This conductor joins an outer terminal of the generator's 480 V breaker to its cable. It serves four places, mirrored both ways about the breaker's centre: 2,400 a year.

Measure x across and y outward from there.
- Terminal: M8 screw at x 35, y 71.6 mm, in a slot 24.5 mm wide from y 60.5 to the case edge, y 80.5.
- Line side only, on x 70: a current transformer 60 mm wide, y 125 to 155, whose 30.5 × 10.5 mm window slides over the free end, and an insulating support, M8 screw at y 172.5.
- Cable end: standard 25 mm bar end on x 70, 11 mm holes at y 172.5 and 202.5.

Terminal and support seats are level, the window's centre 2.5 mm higher. Keep 8 mm of air to the middle phase (x ±12.5). It carries 120 A, breaker set at 150 A, in salt air.

The terminals sit 35 mm from the middle pole, but transformers 60 mm wide cannot stand side by side at that pitch. The bar therefore steps out to x 70.

Both seats are level, so the bar is laser cut from 5 mm copper with no bend. Turned over, one piece serves all four mirrored places. The contact faces are bare copper; how they last in salt air is to be tested.

In the terminal it is 20 mm wide, because the 25 mm of the cable end would not enter the 24.5 mm slot. The step starts 2 mm outside the case and ends at y 122, 3 mm before the transformer. There the bar is 25 × 5 mm, which leaves 2.75 mm all round in the window.

The least copper is beside the 9 mm terminal hole: (20 − 9) × 5 = 55 mm², so 150 / 55 = 2.7 A/mm². The inner edge stays at x 25 or beyond, at least 12.5 mm from the middle phase.

The model, in CadQuery:

```python
"""Cranked bar."""

import cadquery as cq

BREAKER_SIZE = (105, 161, 86)
POLE_PITCH = 35
BREAKER_TERMINAL = 71.6
BAR_W, BAR_T, BAR_PITCH, BAR_END, CT_AT = 25, 5, 70, 215, 140
BAR_HOLES = (12.5, 42.5)  # from the end: bar end 25
CLEAR = {4: 4.5, 4.8: 5.1, 5: 5.5, 6: 6.6, 8: 9, 10: 11, 12: 13.5}  # fastener's diameter: its clearance hole


def about(middle, size):
    return (middle - size / 2, middle + size / 2)


k = 1

start, neck, bend = BREAKER_TERMINAL - 10, BREAKER_SIZE[1] / 2 + 6, CT_AT - 20
pole, lane = about(k * POLE_PITCH, 20), about(k * BAR_PITCH, BAR_W)

result = (
    cq.Workplane("XY")
    .polyline([
        (pole[0], start),
        (pole[1], start),
        (pole[1], neck - 4),
        (lane[1], bend - 12),
        (lane[1], BAR_END),
        (lane[0], BAR_END),
        (lane[0], bend + 2),
        (pole[0], neck + 10),
    ])
    .close()
    .extrude(BAR_T / 2, both=True)
    .pushPoints([(k * POLE_PITCH, BREAKER_TERMINAL)])
    .circle(CLEAR[8] / 2)
    .cutThruAll()
    .pushPoints([(k * BAR_PITCH, BAR_END - hole) for hole in BAR_HOLES])
    .circle(CLEAR[10] / 2)
    .cutThruAll()
)
```
